- Closes the end of a robot joint over its drive electronics, and passes their heat to the air.
- Datum: the housing's end face, z = 0, outward positive.
- Housing: seat Ø78.5 from z = 0 down to a ledge at z = -4, where the bore narrows to Ø76. The mouth has a 20° lead-in, 1.1 deep.
- A clamping ring, 4 high, bears on the lid at z = 0. Its bore is Ø72.1 there and Ø71.5 at its top.
- Inside, the harness rises to z = 1.65. A soft heat pad, 8 × 26, has its free top at z = 2.5 and wants 0.5 of squeeze.
- IP54. It must come out for service without marks on any face that shows.
- 3,000 a year.

The inside height is settled by two neighbours. A ceiling at z = 2 squeezes the pad by 0.5 and clears the wires by 0.35. With a 2 mm top the lid ends at z = 4, level with the clamping ring.

It is an A380 die casting, which gives the thin stepped shell at this volume and conducts the heat. The inner walls have 4° of draft and rounded corners. The rim, the crown's side and both grooves are turned afterwards, because the side has no draft and a seal needs a true groove without a parting line.

The Ø78.4 rim fills the 4 mm seat, so the ring clamps it level with the housing. Its groove has a Ø76 root: a 1.5 mm cord is left 1.25 of room, a 17% squeeze. A second groove, 1.5 wide and 1.2 deep, runs round the crown where the ring covers it. With the ring off, a blade lifts the lid there, and any marks are hidden again.

CAD program (OpenSCAD, mm):

```openscad
// Large lid.

$fn = 180;

eps = 1;
EDGE = 0.3;
CAP_H = 4;
CAP_DRAFT = 4;  // of the die-cast ring and lid
LID_RIM = 4;
LID_T = 2;
LID_ROOT = 1;
// groove round the lid, under the cap ring
PRY_Z = 1;
PRY_W = 1.5;
PRY_DEPTH = 1.2;

dia = 90;
bore = dia - 14;
lid_seat = dia - 11.5;
lid_d = dia - 19;

// The arc that rounds corner p between its neighbours a and b.
function rounded(a, p, b, radius, steps = 24) =
    let (
        u = (a - p) / norm(a - p),
        v = (b - p) / norm(b - p),
        half = acos(u * v) / 2,
        centre = p + (u + v) / norm(u + v) * radius / sin(half),
        start = p + u * radius / tan(half) - centre,
        from = atan2(start[1], start[0]),
        turn = (cross(u, v) < 0 ? 1 : -1) * (180 - 2 * half)
    )
    [for (i = [0:steps])
        let (angle = from + turn * i / steps)
        centre + radius * [cos(angle), sin(angle)]];

module ring_section(bore, outside, z0, z1) {
    translate([bore / 2, z0])
        square([(outside - bore) / 2, z1 - z0]);
}

// What the draft adds to a diameter over this depth.
function cap_taper(depth) = 2 * depth * tan(CAP_DRAFT);

// The lid's inside, as it is cast
module lid_room() {
    mouth = lid_seat - 5;
    room = lid_d - 5;
    step = -1;
    ceiling = CAP_H - LID_T;

    low = [mouth / 2, step - LID_RIM];
    outer = [(mouth - cap_taper(LID_RIM)) / 2, step];
    inner = [room / 2, step];
    top = [(room - cap_taper(ceiling - step)) / 2, ceiling];
    middle = [-eps, ceiling];

    polygon(concat(
        [[-eps, step - LID_RIM], low],
        rounded(low, outer, inner, LID_ROOT),
        rounded(outer, inner, top, LID_ROOT),
        rounded(inner, top, middle, LID_ROOT),
        [middle]
    ));
}

module lid_section() {
    rim = lid_seat - 0.1;
    polygon([
        [0, CAP_H],
        [lid_d / 2 - EDGE, CAP_H],
        [lid_d / 2, CAP_H - EDGE],
        [lid_d / 2, 0],
        [rim / 2, 0],
        [rim / 2, -LID_RIM + EDGE],
        [rim / 2 - EDGE, -LID_RIM],
        [0, -LID_RIM]
    ]);
}

// The O-ring's groove, for 17% squeeze, and the groove by which a blade lifts the lid
module lid_grooves() {
    ring_section(bore, dia, -LID_RIM / 2 - 1, -LID_RIM / 2 + 1);
    ring_section(lid_d - 2 * PRY_DEPTH, dia, PRY_Z, PRY_Z + PRY_W);
}

rotate_extrude()
    difference() {
        lid_section();
        lid_room();
        lid_grooves();
    }
```
